- First segment of a robotic hand's middle finger; one per hand, 300 a year.
- Datum: base pivot; x along it, y to the finger's back, z to the tip (mm).
- Base: turns 0–90° in a 9 wide fork with cheeks of radius 5.5, on a 4.02 sleeve that is pressed into it and runs on a 3.02 pin. A worm wheel 4.2 wide sits mid-pivot, pinned by a 2.02 × 8 pin at y 0.5, z 4.5. A ring magnet, 7 × 1, sits beside it at +x.
- End segment: 2.02 pin at y 5.5, z 30.5; ears 8.8 wide, radius 3.4; folds 94° to the palm.
- A 3 mm thick link runs inside, from a fixed knuckle pin (y 1.5, z 9.7 when straight) to the end segment, 9.1 from its pivot. From z 14.5 up it sweeps back to y 7.8; below that it swings out past the segment's back. Its 2 mm knuckle pin goes in from +x, through the two ears of a knuckle post 7.4 wide, which reaches into the segment from behind, up to z 12 when straight.
- Neighbouring fingers: 17 pitch.
- Load: 25 N on the fingertip, 2.1 N m at the base. Indoors, knocks.

A link has to swing inside a slim finger that still carries 2.1 N m, so the segment is a channel milled from 7075.

- **Section.** It is 12 mm wide and 13.8 mm deep, with 1.5 mm side walls around a 9 mm channel. The back wall is 1.2 mm, which leaves the link 0.3 mm.
- **Palm side.** A bridge 3.8 mm thick closes the channel up to z 19.5. Above that it is open, because the end segment and its link pin fold in there.
- **Tongue.** An 8.8 mm wide tongue of radius 3.8 fits the fork with 0.1 mm a side and runs at full depth into the body. It is slotted 4.3 mm for the wheel and stepped at +x for the magnet.
- **Cross pin.** 2.1 N m at 4.53 mm is 464 N. Each side holds 1.85 mm of pin: 232 / (2 × 1.85) = 63 MPa.
- **Access.** A 2.3 mm hole in the +x wall lets the link's knuckle pin in.

The part in CadQuery (millimetres):

```python
"""Long proximal."""

from math import acos, atan2, cos, degrees, dist, radians, sin
import cadquery as cq


def polar(radius, angle, about=(0, 0)):
    return about[0] + radius * cos(radians(angle)), about[1] + radius * sin(radians(angle))


SIDE_PLAY = 0.1                 # beside a tongue in its fork
SEAM = 0.2                      # between two segments of a straight finger
BOND = 0.05                     # glue line
CORNER = 1.5                    # inside corners that the 3 mm cutter leaves
WHEEL_W = 4.2
WHEEL_FLAT = 2.7
WHEEL_PIN = (0.5, 4.5)
WHEEL_SLOT = WHEEL_W / 2 + 0.05
MAGNET_D = 7
MAGNET_T = 1
MAGNET_SEAT = MAGNET_T + 2 * BOND
LONG_PROXIMAL_L = 30.5
FINGER_W, WALL = 12, 1.5
FORK = FINGER_W - 2 * WALL
TONGUE = FORK - 2 * SIDE_PLAY
FINGER_FRONT, FINGER_BACK, BACK_WALL = -4.5, 9.3, 1.2
PIN = 2
BASE_SLEEVE = 4
MIDDLE_Y = 5.5
LUG_R = 3.5
POST_PIN = (1.5, 9.7)
CHEEK_R = 5.5
EAR_R, BRIDGE_BACK, BRIDGE_DROP, FRONT_CHAMFER, BACK_ROUND = 3.8, -0.7, 11, 1, 1
CHANNEL_R, POST_NOTCH, LUG_NOTCH, TONGUE_TOP, WHEEL_SLOT_TOP = 2.6, 14.5, 5, 6.4, 7.7


def side(x=0):
    """The plane across a pivot: sketches are (y, z) and grow toward +x."""
    return cq.Workplane("YZ", origin=(x, 0, 0))


def block(x0, x1, y0, y1, z0, z1):
    """A box by its limits."""
    return cq.Workplane("XY").box(x1 - x0, y1 - y0, z1 - z0, centered=False).translate((x0, y0, z0))


def tangent_point(point, centre, radius, turn):
    """Where the line from a point touches a circle, on its left (turn 1) or right (turn -1)."""
    toward = degrees(atan2(point[1] - centre[1], point[0] - centre[0]))
    return polar(radius, toward - turn * degrees(acos(radius / dist(point, centre))), centre)


TONGUE_RIGHT = TONGUE / 2 - MAGNET_SEAT         # the ring magnet lies beside the tongue, under a step
MAGNET_STEP = MAGNET_D / 2 + 0.3
LEAD = 0.2


def make_proximal(length):
    """First segment: a channel with a bridge across its palm side, and a tongue that holds the worm wheel."""
    base, middle, top = CHEEK_R + SEAM, (MIDDLE_Y, length), length + LUG_R
    shoulder = (FINGER_FRONT, length - BRIDGE_DROP)

    segment = (
        block(-FINGER_W / 2, FINGER_W / 2, FINGER_FRONT, FINGER_BACK, base, top)
        .edges("|Z and <Y").chamfer(FRONT_CHAMFER)
        .edges("|Z and >Y").fillet(BACK_ROUND)
    )
    profile = (
        side()
        .moveTo(-EAR_R, base)
        .lineTo(FINGER_FRONT, base - EAR_R - FINGER_FRONT)
        .lineTo(*shoulder)
        .lineTo(*tangent_point(shoulder, middle, LUG_R, 1))
        .tangentArcPoint((MIDDLE_Y, top), relative=False)
        .lineTo(FINGER_BACK, top)
        .lineTo(FINGER_BACK, base)
        .close()
        .extrude(FINGER_W, both=True)
    )
    segment = segment.intersect(profile)

    # the tongue runs at its full depth into the bridge and the walls
    tongue = (
        side()
        .moveTo(-EAR_R, base)
        .lineTo(-EAR_R, 2.8 - EAR_R)
        .tangentArcPoint((2.8 - EAR_R, -EAR_R), relative=False)
        .lineTo(0, -EAR_R)
        .tangentArcPoint((EAR_R, 0), relative=False)
        .lineTo(EAR_R, base)
        .close()
        .extrude(TONGUE / 2, both=True)
    )
    segment = segment.union(tongue).cut(
        block(TONGUE_RIGHT, TONGUE_RIGHT + WALL, -2 * EAR_R, 2 * EAR_R, -2 * EAR_R, MAGNET_STEP)
    )

    # passage of the link, and the window above the bridge
    low = POST_NOTCH - 2 * CORNER
    channel = block(-FORK / 2, FORK / 2, BRIDGE_BACK, FINGER_BACK - BACK_WALL, low, low + length)
    segment = segment.cut(channel.edges("|Z").fillet(CHANNEL_R))
    floor = BRIDGE_BACK + CHANNEL_R
    segment = segment.cut(block(-FORK / 2, FORK / 2, floor - FINGER_W, floor, shoulder[1], top + 5))

    # notches from the back: for the next segment, the knuckle's post, the post's ears and the wheel
    for half, low, high, floor, corner in (
        (FORK / 2, length - LUG_NOTCH, top + 5, FINGER_BACK - BACK_WALL - CHANNEL_R, 0),
        (FORK / 2, 0, POST_NOTCH, EAR_R, CORNER),
        (FORK / 2, TONGUE_TOP, POST_NOTCH, BRIDGE_BACK, CORNER),
        (WHEEL_SLOT, -2 * EAR_R, WHEEL_SLOT_TOP, -WHEEL_FLAT - 0.1, CORNER),
    ):
        notch = block(-half, half, floor, FINGER_BACK, low, high)
        if corner:
            notch = notch.edges("|Y").fillet(corner)
        segment = segment.cut(notch)

    # bores along x, from the right
    return (
        segment
        .copyWorkplane(side(TONGUE_RIGHT)).pushPoints([(0, 0)])
        .cskHole(BASE_SLEEVE, BASE_SLEEVE + 2 * LEAD, 90, depth=TONGUE_RIGHT + TONGUE / 2)
        .copyWorkplane(side(TONGUE / 2)).pushPoints([WHEEL_PIN])
        .hole(PIN, depth=TONGUE)
        .copyWorkplane(side(FINGER_W / 2)).pushPoints([middle])
        .cskHole(PIN, PIN + 2 * LEAD, 90, depth=FINGER_W)
        .copyWorkplane(side(FINGER_W / 2)).pushPoints([POST_PIN])
        .hole(PIN + 0.3, depth=WALL + 1)        # lets the link's pin in
    )


result = make_proximal(LONG_PROXIMAL_L)
```
